Design the outer body of a folding rotor blade that turns clockwise seen from above. Two blades lift a spray drone's rotor: 184 N at 2,000 rpm in a hover, 340 N at most, near 2,700 rpm.

Datum: the pivot, 57 mm from the rotor's axis; span runs outward. The tip must stay within 615 mm of the axis. The root sits in a 20 mm clamp gap with two 2 mm washers and a 0.5 mm wave washer.

A separate spar in 30% glass-filled nylon, moulded round a 16 x 15 mm bronze bush, comes to you warm. Its eye is 35 mm across and 5.4 mm thick. Outward it follows the middle of your section at 40% of its thickness, to span 390. Small pads on it, at spans 145 and 300, locate it in your tool.

Budget 6.3 kN of pull at 2,700 rpm. Our shop gets voids above 6 mm of section. Rain, grit and chemicals; 8,000 a year.

The blade has to be solid to resist twisting, but a solid root would be 15 mm thick. Moulding this body round the spar solves that: at the eye it adds 4.9 mm above and below. I use the same PA6-GF30 as the spar, so the fresh shot can bond to the warm one. That bond needs cutting open and a whirl test.

The eye is 42 mm across and 15.2 mm thick, leaving 0.8 mm in the clamp for the 0.5 mm wave washer. On the bush, 6.3 kN over 16 x 15 mm is 26 MPa.

The chord is widest at span 95, about 113 mm, and narrows to 38 mm at span 553, inside the tip limit. Pitch falls from about 16° to 7.5° at the tip, since the outer blade moves faster. Over most of the span the section is 8 to 9% thick, thickest at a quarter of the chord. Its mass still centres at about 40% of the chord, behind the quarter point where the lift acts, so only the blade's stiffness in twist holds off flutter. The whirl test must check that too, to above 2,700 rpm, and on blades that have taken up water, since damp PA6-GF30 is about a third less stiff than dry.

The spar's pads end flush with the surface.

The model, in build123d:

```python
"""Blade CW."""

import math
from functools import cache
from build123d import *

EYE_R, EYE_T = 21, 15.2  # solid: at 2700 rpm a blade pulls on it with 6.3 kN, 26 MPa on the bush
BUSH_D = 16
BLADE_ROWS = [(10, 16, 0, -16, 0, 12.4, 0), (26, 20, 1, -23, -1, 13, 0), (45, 28, 4, -37, -6, 13, 1), (70, 39, 10, -58, -16, 11, 3), (95, 44, 12, -65, -19, 10, 4), (145, 42, 11, -63, -17, 9.2, 4.5),
              (220, 37, 9, -56, -12, 8.2, 4), (300, 32, 7, -48, -8, 7, 3.5), (390, 27, 6, -39, -5, 5.4, 3), (480, 22, 5, -30, -2, 4, 2), (535, 19, 5, -26, -1, 3, 1.6), (553, 15, 5, -23, 0, 2.4, 1.4)]
SPAR_SHARE, SPAR_EYE_R, SPAR_EYE_T, SPAR_GATE, PIP_W = 0.4, 17.5, 5.4, 2.4, 4  # the spar's share of the thickness
SPAR_CHORDS = [(0.1, 0.9), (0.08, 0.92), (0.05, 0.8), (0.04, 0.72), (0.04, 0.68), (0.04, 0.64), (0.05, 0.58), (0.08, 0.5), (0.12, 0.42)]  # from and to, as shares of each row's chord
SPAR_PIPS = [(BLADE_ROWS[5], 0.15), (BLADE_ROWS[5], 0.4), (BLADE_ROWS[7], 0.28)]  # they hold the spar off both halves of the second mould, and end flush with the skin
Z = Vector(0, 0, 1)


def cos(angle):
    return math.cos(math.radians(angle))


def tan(angle):
    return math.tan(math.radians(angle))


def cut(*solids):
    add(list(solids), mode=Mode.SUBTRACT)


def rect(u0, u1, v0, v1):
    return [(u0, v0), (u1, v0), (u1, v1), (u0, v1)]


def corners(points, r=0, inset=0):
    """Each corner (u, v, radius if not r) of an outline drawn in by inset, as the start, middle and end of its arc, its radius and its turn."""
    spots = [Vector(p[0], p[1]) for p in points]
    sense = math.copysign(1, sum(a.cross(b).Z for a, b in zip(spots, spots[1:] + spots[:1])))
    out = []
    for k, p in enumerate(spots):
        a, b = (p - spots[k - 1]).normalized(), (spots[(k + 1) % len(spots)] - p).normalized()
        turn = math.atan2(a.cross(b).Z, a.dot(b))
        inward = Z.cross(a + b).normalized() * sense
        p = p + inward * (inset / math.cos(turn / 2))
        radius = points[k][2] if len(points[k]) > 2 else r
        radius = radius and max(radius - inset * math.copysign(1, turn * sense), 0.3)
        run = radius * abs(math.tan(turn / 2))
        out.append((p - a * run, p + inward * math.copysign(radius / math.cos(turn / 2) - radius, turn * sense), p + b * run, radius, turn))
    return out


def outline(points, r=0, inset=0, plane=Plane.XY):
    arcs, edges = corners(points, r, inset), []
    for (start, middle, end, radius, _), following in zip(arcs, arcs[1:] + arcs[:1]):
        if radius:
            edges.append(Edge.make_three_point_arc(start, middle, end))
        if (following[0] - end).length > 1e-5:
            edges.append(Edge.make_line(end, following[0]))
    return plane * Wire(edges)


def pad(points, start, end, r=0, draft=0, plane=Plane.XY, inset=0):
    """An outline extruded from start to end along the plane's normal; it narrows on the way by the draft angle."""
    first = outline(points, r, inset, plane.offset(start))
    if not draft:
        return Solid.extrude(Face(first), plane.z_dir * (end - start))
    return Solid.make_loft([first, outline(points, r, inset + abs(end - start) * tan(draft), plane.offset(end))], ruled=True)


def two_way(points, low, parting, high, r=0, draft=1, plane=Plane.XY):
    """A pad that is drafted both ways from its parting plane."""
    return pad(points, parting, low, r, draft, plane) + pad(points, parting, high, r, draft, plane)


def box(x0, x1, y0, y1, z0, z1, r=0):
    return pad(rect(x0, x1, y0, y1), z0, z1, r)


def rod(at, way, d, length, draft=0):
    """A round boss or hole from a point; it narrows on the way by the draft angle."""
    plane = Plane(Vector(at), z_dir=Vector(way))
    return Solid.make_cone(d / 2, d / 2 - length * tan(draft), length, plane) if draft else Solid.make_cylinder(d / 2, length, plane)


def on_camber(row, t):
    span, x0, z0, x1, z1, _, camber = row
    return Vector(x0 + (x1 - x0) * t, span, z0 + (z1 - z0) * t + camber * 4 * t * (1 - t))


def blade_line(row, skin, count=9):
    """Points from the leading to the trailing edge of a section, on its upper skin (1) or its lower skin (-1)."""
    span, thick, points = row[0], row[5], []
    for k in range(count):
        t = 1 - cos(90 * k / (count - 1))
        front = t ** (0.5 if span > 30 else 1)
        half = 0.55 + (thick / 2 - 0.55) * (4 * front * (1 - front)) ** (1.4 if span > 30 else 0.7)
        points.append(on_camber(row, t) + Z * skin * half)
    return points


def blade_curve(row, skin):
    points = blade_line(row, skin)
    return Edge.make_spline(points, parameters=list(range(len(points))))


def blade_section(row):
    upper, lower = blade_line(row, 1), blade_line(row, -1)
    return Wire([blade_curve(row, 1), Edge.make_line(upper[-1], lower[-1]), blade_curve(row, -1), Edge.make_line(lower[0], upper[0])])


@cache
def blade_skin():
    return Solid.make_loft([blade_section(row) for row in BLADE_ROWS])


def spar_row(row, start, end):
    front, back = on_camber(row, start), on_camber(row, end)
    return row[0], front.X, front.Z, back.X, back.Z, SPAR_SHARE * row[5], row[6] * (end - start) ** 2


SPAR_ROWS = [spar_row(row, *chord) for row, chord in zip(BLADE_ROWS, SPAR_CHORDS)]


def blade_eye(r, thick):
    gate = two_way(rect(-5, 5, -r, 4 - r), -0.4 * thick, 0, 0.4 * thick, 0, 0.6)  # flat for the gate
    return [*[rod((0, 0, 0), way, 2 * r, thick / 2, 1) for way in (Z, -Z)], gate]


def spar_pips():
    return [Pos(on_camber(row, t)) * two_way(rect(-PIP_W / 2, PIP_W / 2, -PIP_W, PIP_W), -row[5], 0, row[5], 1.5, 3) for row, t in SPAR_PIPS]


def spar_stub():
    """What trimming leaves of the spar's gate; the skin closes over it."""
    return box(-SPAR_GATE / 2, SPAR_GATE / 2, -SPAR_EYE_R - 0.1, 1 - SPAR_EYE_R, -SPAR_GATE / 2, SPAR_GATE / 2)


@cache
def spar_body():
    with BuildPart() as spar:
        add(Solid.make_loft([blade_section(row) for row in SPAR_ROWS], ruled=True))
        add(blade_eye(SPAR_EYE_R, SPAR_EYE_T))
        cut(rod((0, 0, -EYE_T), Z, BUSH_D, 2 * EYE_T))  # moulded round the bush
    return spar.part


@cache
def blade_outside():
    with BuildPart() as blade:
        add(blade_skin())
        add(blade_eye(EYE_R, EYE_T))
        cut(rod((0, 0, -EYE_T), Z, BUSH_D, 2 * EYE_T))
    return blade.part


@cache
def make_blade_cw():
    with BuildPart() as blade:
        add(blade_outside())
        cut(spar_body())
        cut(*spar_pips(), spar_stub())
    return blade.part


result = make_blade_cw()
```
